A code wheel for a small combination lock. The user turns it by its rim; it turns a sleeve inside it, and a spring arm holds it at each of ten digits.

- Position: the axis is 6.5 mm below the lock's outer face, and the rim must stand at least 2 mm above that face. The window is 5.5 mm wide and 15.6 mm long.
- Sleeve: 10.4 mm in diameter, passing right through. Two opposite lugs, 1.4 mm wide, reach radii of 6.2 and 5.9 mm. They lie in the last 2 mm before one face of the wheel and slide out through that face when the code is changed. They must mesh again at any digit, even if slightly off.
- Spring arm: 4 mm wide, with a rounded tip, pressing on the rim 18 degrees to one side of the point farthest from the window. The wheel must turn either way and settle on a digit.
- Fingers touch it daily.
- 6,000 a year, six to a case: three in each of two locks, one of which is mounted upside down.

Ten positions inside and ten outside on a wheel this small would take long to machine, so I cast it in zinc and plate it with nickel. It is 18 mm in diameter and stands 2.5 mm above the face. At 5 mm wide it has 0.25 mm to each side of the window.

The bore is 10.6 mm. Around it are ten pockets, 1.7 mm wide, out to a radius of 6.5 mm and 2.2 mm deep from one face. Two opposite lugs therefore fit at every digit. Each mouth flares to 2.3 mm, to catch a lug that is slightly off.

On the rim are ten V notches, 0.9 mm deep, with flanks only 17 degrees from the tangent. The arm can climb out either way, and just 1.4 mm of plain rim is left between notches, so there is little room to stop between digits. Notches and pockets share the same angles, with 1.6 mm of metal between them. The rim's edges have 0.4 mm chamfers for the fingers, but the notches cut through them and would leave 2.6 mm of square edge at each. Those edges therefore have 0.3 mm chamfers of their own, which leave 1.3 mm of metal at the pockets' mouths.

Without digits no code could be read, so the wheel carries 0 to 9, each 3 mm high and, but for the 1, 2 mm wide, centred on the plain rim between two notches. They are engraved 0.2 mm deep in 0.4 mm strokes, and the castings are tumbled to take off the burrs, before plating; paint fills them after it. The arm is wider than they are and passes over the paint. Seen from the front, each digit runs 0.8 mm onto the flanks above and below it, so the engraving follows the surface there.

As one lock is upside down, the wheels are engraved in two kinds, 3,000 a year of each: with the digits upright, the pockets open to the right on one kind and to the left on the other. The program builds the first kind, and the second with HAND = -1.

CAD program (CadQuery, mm):

```python
"""Dial. From its middle, a digit to +y: ten shallow V notches for the detent outside, with the digits engraved between them, ten flared pockets for the sleeve's lugs inside."""

from math import radians, tan
import cadquery as cq

DIAL_D = 18
DIAL_W = 5
DIGITS = 10
NOTCH_DEPTH = 0.9
NOTCH_SLOPE = 17
SLEEVE_D = 10.4
PLAY = 0.2
FIT = 0.3
LUG_W = 1.4
LUG_L = 2
LUG_R = 6.2
POCKET_FLARE = (0.3, 0.45)
NOTCH_EDGE = 0.3  # chamfer of the notches' ends, where they cut through the rim's own
DIGIT_H = 3
DIGIT_W = 2
DIGIT_DEPTH = 0.2
STROKE = 0.4
HAND = 1  # with the digits upright, the pockets open to the right; -1 for the kind where they open to the left
# The engraving cutter's paths for 0 to 9, across and up, in halves of a digit; its round ends are left off
PATHS = [
    [(-1, -1), (-1, 1), (1, 1), (1, -1), (-1, -1)],
    [(0, 1), (0, -1)],
    [(-1, 1), (1, 1), (1, 0), (-1, 0), (-1, -1), (1, -1)],
    [(-1, 1), (1, 1), (1, 0), (-1, 0), (1, 0), (1, -1), (-1, -1)],
    [(-1, 1), (-1, 0), (1, 0), (1, 1), (1, -1)],
    [(1, 1), (-1, 1), (-1, 0), (1, 0), (1, -1), (-1, -1)],
    [(1, 1), (-1, 1), (-1, -1), (1, -1), (1, 0), (-1, 0)],
    [(-1, 1), (1, 1), (1, -1)],
    [(-1, 0), (-1, 1), (1, 1), (1, -1), (-1, -1), (-1, 0), (1, 0)],
    [(-1, -1), (1, -1), (1, 1), (-1, 1), (-1, 0), (1, 0)],
]


def flared(width, length, flare):
    """The section of a slot that runs from y = 0 to its flared mouth."""
    half = [(width / 2, 0), (width / 2, length - flare[1]), (width / 2 + flare[0], length)]
    return half + [(-x, y) for x, y in reversed(half)]


def engraving(path, blank):
    """What the cutter takes out for a digit at +y; its floor follows the blank's surface."""
    across, up = (DIGIT_W - STROKE) / 2, (DIGIT_H - STROKE) / 2
    strokes = [
        cq.Workplane("XY", origin=(HAND * up * (y0 + y1) / 2, DIAL_D / 2, HAND * across * (x0 + x1) / 2))
        .box(up * abs(y1 - y0) + STROKE, 2 * NOTCH_DEPTH, across * abs(x1 - x0) + STROKE)
        for (x0, y0), (x1, y1) in zip(path, path[1:])
    ]
    digit = strokes[0]
    for stroke in strokes[1:]:
        digit = digit.union(stroke)
    return digit.cut(blank.translate((0, -DIGIT_DEPTH, 0)))


dial = (
    cq.Workplane("XY")
    .cylinder(DIAL_W, DIAL_D / 2)
    .edges("%CIRCLE")
    .chamfer(0.4)
    .faces(">Z")
    .workplane()
    .hole(SLEEVE_D + PLAY)
)

vee = [(0, 0), *[(NOTCH_DEPTH, way * NOTCH_DEPTH / tan(radians(NOTCH_SLOPE))) for way in (-1, 1)]]
notch = (
    cq.Workplane("XY", origin=(DIAL_D / 2 - NOTCH_DEPTH, 0, 0))
    .polyline(vee)
    .close()
    .extrude(DIAL_W, both=True)
)
# The same V, leaning inward at 45 degrees, chamfers the notch's end
bevel = (
    cq.Workplane(cq.Plane((DIAL_D / 2 - NOTCH_DEPTH, 0, DIAL_W / 2 - NOTCH_EDGE), (1, 0, 1), (-1, 0, 1)))
    .polyline([(x / 2**0.5, y) for x, y in vee])
    .close()
    .extrude(DIAL_W, both=True)
)
pocket = (
    cq.Workplane("YZ", origin=(0, 0, DIAL_W / 2 - LUG_L - PLAY))
    .polyline(flared(LUG_W + FIT, LUG_L + PLAY, POCKET_FLARE))
    .close()
    .extrude(LUG_R + FIT)
)

for k in range(DIGITS):
    angle = 360 / DIGITS * k
    dial = dial.cut(notch.rotate((0, 0, 0), (0, 0, 1), angle))
    for turn in (0, 180):
        dial = dial.cut(bevel.rotate((0, 0, 0), (1, 0, 0), turn).rotate((0, 0, 0), (0, 0, 1), angle))
    dial = dial.cut(pocket.rotate((0, 0, 0), (0, 0, 1), angle))

blank = dial
for k, path in enumerate(PATHS):
    dial = dial.cut(engraving(path, blank).rotate((0, 0, 0), (0, 0, 1), HAND * 360 / DIGITS * k))

result = dial
```
